On each side of a street sweeper a rear post holds up the long rail from which the side door hangs, so 200 are needed a year. It stands on a level beam 40 mm wide with edges rounded to 5 mm, and meets the rail's underside 443 mm higher on its centreline, where the rail rises rearward at 2°; the door's skin passes 25 mm outside that centreline, and the door's latch plate, 4 mm thick, is joined to the post's front 341 mm above the foot, with its faces 9.4 and 13.4 mm outside the centreline. Someone leaning on the roof's edge can push it sideways with 300 N at the top.

Leaning bends the post about its foot with 300 N × 443 mm = 133 N m. A 30 × 30 × 3 square tube in S235 has a section modulus of about 2.4 cm³, so it sees 55 MPa, and its top moves about 1 mm. That is stiff enough for the door's latch to keep meeting its plate.

The 30 mm width just covers the flat between the beam's rounded edges, and leaves 10 mm to the door's skin. The front face is flat only to 10 mm from the centreline, so all but 0.6 mm of the latch plate's thickness lies over the tube's rounded corner, where a gap opens to 1.3 mm. The plate's fillet weld therefore goes on its inner side, where it lands on the flat.

The tube is sawn square at the foot and at 2° at the top, so that it meets the sloping rail without a gap. It has no holes, and is coated after welding.

The part in OpenSCAD (millimetres):

```openscad
// Rear post.

$fn = 96;

BELT_Z = 906;  // the line of the doors' hinges, at y = 0
BELT_RISE = 2;
POST = [30, 30, 3];
TUBE_R = 5;
RAIL_Z = 430;
TOPSIDE = RAIL_Z + 30;
OUTRIGGER_Y = [1040, 1375];
CANT = [500, 1500, -36];

eps = 1;

module rounded_rectangle(width, depth, r) {
    offset(r = r)
        square([width - 2 * r, depth - 2 * r], center = true);
}

// A length of rectangular tube along z.
module tube(size, length) {
    linear_extrude(length)
        difference() {
            rounded_rectangle(size[0], size[1], TUBE_R);
            rounded_rectangle(size[0] - 2 * size[2], size[1] - 2 * size[2], TUBE_R - size[2]);
        }
}

// All that lies above a plane through (0, 0, z) that rises rearward, moved by distance along its normal.
module above_slope(z, angle, distance) {
    translate([0, 0, z])
        rotate([angle, 0, 0])
            translate([-POST[0] / 2 - eps, 0, distance])
                cube([POST[0] + 2 * eps, y + 100, 100]);
}

y = OUTRIGGER_Y[1];

difference() {
    tube(POST, 480);
    translate([0, -y, -TOPSIDE])
        above_slope(BELT_Z, BELT_RISE, CANT[2] - 15);
}
```
